The mouth of a motor cover must seal against a robot's flat side wall, through daily foam and hose cleaning.

Take the centre of the cover's mouth as datum. The mouth is 151 mm wide and 178 mm high, with 14 mm corner radii, and has a flat steel rim. The wall's opening behind it is 127 × 154 mm; its corners are cut off by 22 mm at 45° and then eased to 6 mm. The drive passes through this opening, so nothing may stand into it.

Four hexagonal rods, 10 mm across flats, pass through the joint at (±61.5, ±75). They hold the cover, and their length leaves exactly 2.7 mm between rim and wall. Cut plate and welds may be some tenths out of flat. We need 180 a year.

Since the rods fix the gap at 2.7 mm, the seal's free thickness decides how hard it presses. I take closed-cell EPDM foam of 4 mm. It is squeezed by about a third, which leaves enough spring to follow a rim or wall that is some tenths out of flat. A solid rubber sheet would need far more force for the same travel and would bend the rim between the rods.

The shape fills the land between the mouth's outline and the wall's opening, 12 mm wide along the sides. The cut corners widen it where the rods pass. Their holes are 12.2 mm, because a 10 mm hexagon measures 11.5 across its corners. Foam remains all round each hole: 7.9 mm to the outside and 6.6 to the opening.

One closed ring is cut from sheet, so there is no joint to leak and no mould to pay for.

The part in CadQuery (millimetres):

```python
"""Cover gasket. The origin lies on the drive's axis, 16 below the centre of the cover's mouth."""

import cadquery as cq

WALL_T = 6
COVER_W = 151
COVER_H = 178
COVER_RISE = 16
COVER_R = 14
COVER_GASKET_T = 4
COVER_LAP, COVER_EAR = 12, 22                # land for the gasket, and its corners
TIE_HOLE = 12.2
TIE_RODS = [(i * (COVER_W / 2 - COVER_R), COVER_RISE + j * (COVER_H / 2 - COVER_R)) for i in (-1, 1) for j in (-1, 1)]


def cover_outline(thickness):
    return (
        cq.Workplane("XY")
        .center(0, COVER_RISE)
        .rect(COVER_W, COVER_H)
        .extrude(thickness)
        .edges("|Z")
        .fillet(COVER_R)
    )


def motor_opening(thickness):
    return (
        cq.Workplane("XY")
        .center(0, COVER_RISE)
        .rect(COVER_W - 2 * COVER_LAP, COVER_H - 2 * COVER_LAP)
        .extrude(thickness)
        .edges("|Z")
        .chamfer(COVER_EAR)
        .edges("|Z")
        .fillet(WALL_T)
    )


def cover_land(thickness):
    """The face on which a motor cover seals."""
    tie_holes = cq.Workplane("XY").pushPoints(TIE_RODS).circle(TIE_HOLE / 2).extrude(thickness)
    return cover_outline(thickness).cut(motor_opening(thickness)).cut(tie_holes)


gasket = cover_land(COVER_GASKET_T)

result = gasket
```
